- Visible outer half of a toy car's left-handed mecanum wheel; it closes over eight free rollers. 200,000 a year.
- Datum: axle line, middle of the tread; z away from the car; mm.
- Rollers: cores 32 long on steel pins 2.0 x 39, spaced evenly. One pin's middle is at (32.4, 0, 0), its axis along (0, -1, 1). The pins already stand firmly in the inner half, which this half meets along z.
- Inner half: three sockets, 4.8 wide, from z -1.8 to -7.8, at radius 14.2 and 0, 135 and 225 degrees. A 2.3 screw comes through each from behind and reaches z -1.
- The wheel driver's end face lies at z 0; a 2.6 screw with a 4.9 head holds the wheel to it.
- Worst load: 7 N on one roller; torque 0.07 N m.

Eight slanting pins can't be pushed into closed holes while the hub moves along the axle. Each pin's pocket is therefore a slot, open toward the inner half. It is 2.2 mm wide, with a mouth funnelled by 0.7 mm a side to catch pins that lean a little. This also lets the ABS moulding draw along the axle without slides.

Each pocket lies in a lobe that faces its roller squarely, 0.3 mm clear of the core. Left solid beside and over the pin, the lobes would be 3 to 4 mm thick and sink on the visible side. They are therefore hollowed from behind to walls of about 1.6 mm, and 1.0 mm over the pin's end, with two ribs 0.9 mm thick in each. A short rib over the pin stops the core, still 0.3 mm clear of it. A long one runs out from the dish's wall; the pocket notches it, and it holds the pin on both sides and from above. The pin crosses it at a slant and bears on 1.3 mm, sideways with its upper half only, as the funnel lies below: even the whole 7 N on 1.3 x 1 mm is only 5.4 MPa, little for ABS. Flat pads join the lobes.

Three long bosses enter the sockets. Their uneven angles let the halves close one way only. They have a little play, so one may bear alone; at full torque it carries at most 70 / 14.2 = 4.9 N. The screws end at z -1, but bosses solid from there up would stand 4.9 mm thick behind a 1.2 mm wall and sink the dish. Their screw holes therefore run on to z 4.8, which leaves 1.3 mm at the foot of the dish's slope, where it is thinnest.

A deep central well leads the wheel screw to a 1.2 mm floor, which it clamps on the driver. Round it, a stepped dish and six mock bolts make the face look like a truck's rim.

The model, in FreeCAD:

```python
"""Outer hub left."""

import FreeCAD as App
import Part
from FreeCAD import Vector
from math import acos, atan2, cos, degrees, hypot, pi, radians, sin, tan

WHEEL_R = 40
WALL = 1.2
RUN = 0.2
PILOT_23 = 1.8
CLEAR_26 = 3
BOSS_D = 4.8
ROLLERS, ROLLER_ANGLE, ROLLER_D = 8, 45, 15.2
ROLLER_CIRCLE = WHEEL_R - ROLLER_D / 2
PIN_BORE = 2.2
ROLLER_PIN_L = 39
PIN_FUNNEL = 0.7
HUB_HALF, FLANGE_T = 17.5, 1.6
LOBE_IN, LOBE_OUT, LOBE_R = 16.3, 20.7, 4.4  # along the roller, from its middle
LOBE_ROOM = ((-22, -8), (-3.1, -8), (0.6, -2.9), (2.2, -1.9), (2.9, 0), (2.9, 12), (-22, 12))  # the lobe's hollow, seen along the roller, from its axis
LOBE_RIBS, LOBE_RIB_T = ((30, 10.2), (9, 12.4)), 1  # where each rib begins, and its y; the draft thins it to 0.9
PAD_EDGE, PAD_R, VALLEY = 3, 32.3, (24, 19)
RIM_R, DISH_R, DISH_STEPS, DISH_STEP, DISH_FLOOR = 23.4, 21.8, 4, (0.8, 1.4), 6
CAP_R, CAP_Z, WELL_D, BOLTS, BOLT_CIRCLE = 12, 11, 8.4, 6, 8.8
INNER_FLOOR, SKIRT_R = 9, 19.6
HUB_SCREW_R = 14.2
HUB_SCREW_ANGLES = (0, 135, 225)

Z = Vector(0, 0, 1)


def poly(points):
    """A face through points."""
    return Part.Face(Part.makePolygon([*points, points[0]]))


def corners(points):
    """The corners of an outline, each with the headings of the sides before and after it."""
    after = [atan2(b[1] - a[1], b[0] - a[0]) for a, b in zip(points, [*points[1:], points[0]])]
    return [(x, y, a, b) for (x, y), a, b in zip(points, [after[-1], *after[:-1]], after)]


def inset(points, d):
    """A counterclockwise outline with its sides moved inward by d."""
    moved = []
    for x, y, a, b in corners(points):
        k = d / (1 + cos(b - a))
        moved.append((x - k * (sin(a) + sin(b)), y + k * (cos(a) + cos(b))))
    return moved


def outline(points, z, r=0):
    """A counterclockwise wire at height z, with its corners rounded."""
    if not r:
        return Part.makePolygon([Vector(x, y, z) for x, y in [*points, points[0]]])
    arcs = [Part.ArcOfCircle(Part.Circle(Vector(x, y, z), Z, r), a - pi / 2, b - pi / 2) for x, y, a, b in corners(inset(points, r))]
    edges = []
    for arc, following in zip(arcs, [*arcs[1:], arcs[0]]):
        edges += [arc.toShape(), Part.LineSegment(arc.EndPoint, following.StartPoint).toShape()]
    return Part.Wire(edges)


def symmetric(rows):
    """An outline from the rows (half width, height) of its one side."""
    return [*rows, *[(-w, h) for w, h in rows[::-1]]]


def drawn(points, start, end, draft, r=0):
    """A counterclockwise outline, extruded along z from start to end and narrowing by draft."""
    d = abs(end - start) * tan(radians(draft))
    return Part.makeLoft([outline(points, start, r), outline(inset(points, d), end, r - d if r else 0)], True, True)


def rod(start, end, d, draft=0):
    """A round boss, pin or hole that narrows from start to end by draft."""
    way = end - start
    if draft:
        return Part.makeCone(d / 2, d / 2 - way.Length * tan(radians(draft)), way.Length, start, way)
    return Part.makeCylinder(d / 2, way.Length, start, way)


def post(at, zs, d, draft=0.6):
    return rod(Vector(at[0], at[1], zs[0]), Vector(at[0], at[1], zs[1]), d, draft)


def pilot(at, zs):
    """A deep, tapered hole for a 2.3 mm thread-forming screw."""
    return post(at, zs, PILOT_23 + 0.1, 0.7)


def turned(points):
    """A profile of (radius, height) revolved about z."""
    return poly([Vector(r, 0, z) for r, z in points]).revolve(Vector(0, 0, 0), Z, 360)


def dome(d, high, at, under=0.5):
    """A spherical cap on a short foot."""
    sphere = (d * d / 4 + high * high) / (2 * high)
    half = atan2(d / 2, sphere - high) / 2
    foot = Part.makePolygon([Vector(0, 0, high), Vector(0, 0, -under), Vector(d / 2, 0, -under), Vector(d / 2, 0, 0)])
    arc = Part.Arc(Vector(d / 2, 0, 0), Vector(sphere * sin(half), 0, high - sphere * (1 - cos(half))), Vector(0, 0, high)).toShape()
    return Part.Face(Part.Wire([*foot.Edges, arc])).revolve(Vector(0, 0, 0), Z, 360).translated(at)


def polar(r, angle):
    return r * cos(radians(angle)), r * sin(radians(angle))


def above(z):
    """All the room above z."""
    return Part.makeBox(100, 100, 20, Vector(-50, -50, z))


LEAN = radians(ROLLER_ANGLE)
ROLLER_PLANE = App.Placement(Vector(ROLLER_CIRCLE, 0, 0), App.Rotation(Vector(1, 0, 0), -ROLLER_ANGLE))


def round_the_wheel(solid):
    return [solid.rotated(Vector(0, 0, 0), Z, k * 360 / ROLLERS) for k in range(ROLLERS)]


def lobe(low):
    """A roller's lobe, along the roller: a tapered body with a round, conical nose."""
    outer, foot, back = (VALLEY[0] - ROLLER_CIRCLE, low + 1.1), (-0.2, -6.5), polar(LOBE_R, -70)
    # the nose runs smoothly into the front side; the back side meets it at a corner
    front = degrees(atan2(outer[1], outer[0]) - acos(LOBE_R / hypot(*outer)))
    flank = degrees(atan2(back[1] - foot[1], back[0] - foot[0])) - 90
    reach = LOBE_R * cos(radians(flank + 70))
    sides = [polar(LOBE_R, front), outer, (-18.4, 0.4), (-14, -6.5), foot, back]
    length = LOBE_OUT - LOBE_IN
    taper = length * tan(radians(8))
    sections = [outline([(0, 0), polar(LOBE_R - d, front), *inset(sides, d)[1:5], polar(reach - d, flank)], z)
                for d, z in ((0, LOBE_IN), (taper, LOBE_OUT))]
    nose = Part.makeCone(LOBE_R, LOBE_R - taper, length, Vector(0, 0, LOBE_IN), Z, front + 90).rotated(Vector(0, 0, 0), Z, -90)
    return Part.makeLoft(sections, True, True).fuse(nose).removeSplitter()


def flange(width, end, funnel):
    """A right-handed flange: flat pads, and between them V notches whose one flank is a roller's lobe. The arguments size the pin's pocket."""
    pitch = App.Rotation(Z, 360 / ROLLERS)
    on_lobe = lambda x, y: Vector(x, y, (LOBE_OUT - y * sin(LEAN)) / cos(LEAN))
    edge_y = (LOBE_OUT - HUB_HALF * cos(LEAN)) / sin(LEAN)
    pad = [Vector(19, PAD_EDGE, HUB_HALF), Vector(PAD_R, PAD_EDGE, HUB_HALF), on_lobe(PAD_R - 0.8, edge_y), on_lobe(14.5, edge_y)]
    next_in, next_out, valley = pitch.multVec(pad[0]), pitch.multVec(pad[1]), on_lobe(*VALLEY)
    normal = (next_out - next_in).cross(valley - next_in)
    way = normal.cross(ROLLER_PLANE.Rotation.multVec(Z))
    root = valley + way * ((13 - valley.x) / way.x)
    faces = (pad, [pad[3], pad[2], valley, root], [root, valley, next_out, next_in])
    low = ROLLER_PLANE.inverse().multVec(valley).y

    slabs = [poly(points).extrude(Vector(0, 0, -FLANGE_T)) for points in faces]
    webs = [poly(points).extrude(Vector(0, 0, 14)).common(post((0, 0), (HUB_HALF - 0.5, 2), 2 * RIM_R, -1.5)) for points in faces[1:]]
    bearing = lobe(low).transformed(ROLLER_PLANE.toMatrix()).cut(above(HUB_HALF))
    sector = slabs[0].multiFuse([*slabs[1:], *webs, bearing]).removeSplitter()

    # the lobe is hollowed from the rollers' side, but for two ribs: the first stops the core, the second holds the pin
    t = LOBE_RIB_T / 2
    ribs = [drawn([(x, y - t), (37, y - t), (37, y + t), (x, y + t)], HUB_HALF, 5, 0.5) for x, y in LOBE_RIBS]
    hollow = drawn(LOBE_ROOM, LOBE_IN - 1, LOBE_OUT - FLANGE_T, 8).transformed(ROLLER_PLANE.toMatrix())
    hollow = hollow.cut(above(HUB_HALF - FLANGE_T))
    for rib in ribs:
        hollow = hollow.cut(rib)

    # the pin's pocket opens toward the other flange, so that the halves close over the rollers
    r = width / 2
    tip, corner, start, behind_rib = [ROLLER_PLANE.multVec(Vector(*p)) for p in ((0, 0, end), (0, PIN_BORE / 2, end), (0, 0, LOBE_IN - 3), (0, 0, LOBE_OUT - 2))]
    slot = [(behind_rib.y, behind_rib.z), (tip.y, tip.z), (corner.y, corner.z), (corner.y, 5), (behind_rib.y, 5)]
    slot = poly([Vector(ROLLER_CIRCLE - r, y, z) for y, z in slot]).extrude(Vector(width, 0, 0))
    mouth = symmetric([(r + funnel, LOBE_IN - 1), (r + funnel, LOBE_IN), (r - 0.1, LOBE_IN + 1.5 * funnel)])
    mouth = poly([Vector(x, 0.2, z) for x, z in mouth]).extrude(Vector(0, LOBE_R + 0.8, 0)).transformed(ROLLER_PLANE.toMatrix())
    for room in (hollow, rod(start, tip, width), slot, mouth):
        sector = sector.cut(room).removeSplitter()
    return round_the_wheel(sector)


rim, (dr, dz) = HUB_HALF - 0.5, DISH_STEP
steps = [p for k in range(DISH_STEPS) for p in ((DISH_R - k * dr - 0.05, rim - (k + 1) * dz), (DISH_R - (k + 1) * dr, rim - (k + 1) * dz))]
inner_r, well = steps[-1][0] - 0.3, WELL_D / 2
dish = [(0, HUB_HALF + 1), (DISH_R + 0.05, HUB_HALF + 1), *steps, (inner_r, DISH_FLOOR), (CAP_R + 3.5, DISH_FLOOR), (CAP_R, CAP_Z - 0.8), (well + 1.9, CAP_Z - 0.3),
        (well + 1.7, CAP_Z + 0.3), (well + 0.3, CAP_Z + 0.3), (well, CAP_Z), (well - 0.2, WALL), (0, WALL)]
drum = [(0, 0), (well + 1.1, 0), (well + 1.3, CAP_Z - 1.7), (CAP_R - 0.7, CAP_Z - 2.1), (CAP_R + 2.8, DISH_FLOOR - WALL), (SKIRT_R - 1.2, DISH_FLOOR - WALL), (SKIRT_R - 1.1, 0),
        (SKIRT_R, 0), (SKIRT_R + 0.15, 10), (DISH_R + 1.4, 16.1), (DISH_R + 1.3, rim), (0, rim)]
bosses = [polar(HUB_SCREW_R, a) for a in HUB_SCREW_ANGLES]

hub = turned(drum).rotated(Vector(0, 0, 0), Z, 12)
hub = hub.multiFuse(flange(PIN_BORE, ROLLER_PIN_L / 2 + RUN, PIN_FUNNEL)).removeSplitter()
hub = hub.multiFuse([post(at, (CAP_Z - 1.5, WALL - INNER_FLOOR), BOSS_D + 0.2) for at in bosses]).removeSplitter()
hub = hub.cut(turned(dish)).removeSplitter()
hub = hub.cut(round_the_wheel(drawn([(25, 4.9), (30.6, 4.4), (29.7, 10.6), (24, 10)], HUB_HALF, HUB_HALF - 0.5, 10, 0.5))).removeSplitter()
hub = hub.multiFuse([dome(2.8, 1.3, Vector(*polar(BOLT_CIRCLE, k * 360 / BOLTS - 11), CAP_Z), 1) for k in range(BOLTS)]).removeSplitter()
# the holes run on past the screws, so that the bosses don't sink the dish
hub = hub.cut([pilot(at, (WALL - INNER_FLOOR, DISH_FLOOR - WALL)) for at in bosses]).removeSplitter()
hub = hub.cut(post((0, 0), (0, WALL), CLEAR_26, 0)).removeSplitter()

result = hub.mirror(Vector(0, 0, 0), Vector(0, 1, 0))
Part.show(result)
```
